- Passes the push of one lead screw to two rods that strip caps off a row of drivers.
- Datum: middle of the row, on the lower of two fixed plates.
- The plates are 19 mm apart. Stroke: 12 mm, and the plates are its stops.
- Lead-screw nut: at x = -36, y = 0, body of 8 mm, flange of 18 mm on top, with two M2.5 screws 13 mm apart along y. 130 N, 200 at a stall.
- Rods: 5 mm, hardened, at x = 0, y = -62 and 62, guided above and below.
- The upper plate has a 10 mm hole round each rod, and one of 20 mm round the nut's flange.
- Spindles of 4 mm stand along x = 0, out to y = -49.5 and 49.5.
- A Hall switch in the upper plate, at x = -24, y = 30, senses the top position.
- 25 mm/s, thousands of strokes a week.
- 150 needed a year.

The nut pushes 36 mm beside the rods, so 200 N bring 7.2 N m that try to tilt the yoke and jam its screw. Height is scarce: 19 - 12 leaves 7 mm, and the plate uses all of it. I therefore choose stainless 303, which bends about a third as far as aluminium would.

Hubs of 9 mm rise 10 above the plate, through the holes in the fixed one. Each rod is thus held over 17 mm, and not 7. A 1.5 mm coiled spring pin crosses hub and rod. Its section holds about 1.1 mm² of metal, so 100 N on two sections is 45 MPa, which is still little for spring steel.

The body keeps to the nut's side, 2 mm clear of the spindles, and narrows toward the rods. It is milled in two set-ups, from above and below; the pins' holes take two more, one from each end. Two M2.5 screws hold the nut, and a pocket takes the switch's magnet.

CAD program (build123d, mm):

```python
"""Stripper yoke. The nut pushes beside the row; the deep plate and its long hubs pass that moment to the rods, which have a ball bush on either side of them. Here z = 0 lies 5 below the top of the lower plate, and the yoke is drawn at the top of its stroke."""

from typing import NamedTuple
from build123d import *

UP = (0, 0, 1)
DOWN = (0, 0, -1)
BACK = (0, 1, 0)
CUT = Mode.SUBTRACT
PITCH = {2: 0.4, 2.5: 0.45, 3: 0.5, 4: 0.7, 5: 0.8, 6: 1, 8: 1.25}
TAP_DRILL = {2: 1.6, 2.5: 2.05, 3: 2.5, 4: 3.3, 5: 4.2, 6: 5, 8: 6.8}
CAP = "ISO4762"


class Screws(NamedTuple):
    """A set of like screws: where their heads bear, which way they point, and the thickness that they clamp."""
    d: float
    length: float
    seats: list
    way: tuple
    grip: float
    head: str = CAP


def grid(xs, ys, zs):
    return [(x, y, z) for x in xs for y in ys for z in zs]


def about(middle, span):
    return middle - span / 2, middle + span / 2


LOWER_Z = (-1, 5)
UPPER_Z = (24, 30)
STRIP_RANGE = (-12, 0)
STRIP_X = -36
STRIP_ROD_D = 5
STRIP_ROD_YS = about(0, 124)
YOKE_Z, YOKE_HUB_D, YOKE_HUB_H, YOKE_PIN_D, YOKE_PIN_Z = (LOWER_Z[1] - STRIP_RANGE[0], UPPER_Z[0]), 9, 10, 1.5, UPPER_Z[1] + 2
STRIP_SENSOR_AT = (-24, 30, UPPER_Z[0] + 1)
STRIP_NUT_SCREWS = Screws(2.5, 6, grid([STRIP_X], about(0, 13), [YOKE_Z[1] + 2.5]), DOWN, 2.5)


def rounds(d, points, way, length, mode=Mode.ADD, end_d=None):
    """Cylinders, or cones, that start at the points."""
    planes = [Plane(p, z_dir=way) for p in points]
    add([Solid.make_cylinder(d / 2, length, p) if end_d is None else Solid.make_cone(d / 2, end_d / 2, length, p) for p in planes], mode=mode)


def holes(d, points, way, depth, lead_in=0):
    rounds(d, points, way, depth, CUT)
    if lead_in:
        rounds(d + 2 * lead_in, points, way, lead_in, CUT, d)


def along(points, way, distance):
    return [tuple(Vector(p) + Vector(way) * distance) for p in points]


def threads(d, points, way, depth):
    """Blind tapped holes, drilled two pitches past the thread."""
    holes(d, points, way, depth)
    holes(TAP_DRILL[d], points, way, depth + 2 * PITCH[d])


def tap(screws, through=0):
    """The tapped holes of a set of screws; through: the thickness, where they go right through."""
    mouths = along(screws.seats, screws.way, screws.grip)
    if through:
        holes(screws.d, mouths, screws.way, through)
    else:
        threads(screws.d, mouths, screws.way, screws.length - screws.grip + 2 * PITCH[screws.d])


def outline(*corners):
    """A flat face through the corners (u, v), or (u, v, radius)."""
    face = Face(Wire.make_polygon([c[:2] for c in corners]))
    for u, v, r in (c for c in corners if len(c) == 3):
        face = face.fillet_2d(r, [face.vertices().sort_by_distance((u, v, 0))[0]])
    return face if face.normal_at().Z > 0 else -face


def plane_at(axis, value):
    """The sketch plane across an axis: (y, z) across x, (x, z) across y; it extrudes toward +x, -y or +z."""
    return {"x": Plane.YZ.offset(value), "y": Plane.XZ.offset(-value), "z": Plane.XY.offset(value)}[axis]


thick, end = YOKE_Z[1] - YOKE_Z[0], STRIP_ROD_YS[1]
with BuildPart() as yoke:
    with BuildSketch(plane_at("z", YOKE_Z[0])):
        half = [(-4, end - 7, 3.5), (5, end - 7, 2), (5, end + 5, 2), (-12, end + 5, 4), (STRIP_X - 9, 10, 4)]
        add(outline(*half, *[(x, -y, r) for x, y, r in half[::-1]]))
    extrude(amount=thick)
    rounds(YOKE_HUB_D, grid([0], STRIP_ROD_YS, YOKE_Z[1:]), UP, YOKE_HUB_H)
    holes(STRIP_ROD_D, grid([0], STRIP_ROD_YS, YOKE_Z[:1]), UP, thick + YOKE_HUB_H, 0.3)
    holes(YOKE_PIN_D, [(0, y - YOKE_HUB_D, YOKE_PIN_Z) for y in STRIP_ROD_YS], BACK, 2 * YOKE_HUB_D)
    holes(4.1, [(*STRIP_SENSOR_AT[:2], YOKE_Z[1])], DOWN, 2)
    holes(8.1, [(STRIP_X, 0, YOKE_Z[0])], UP, thick)
    tap(STRIP_NUT_SCREWS, thick)

result = yoke.part
```
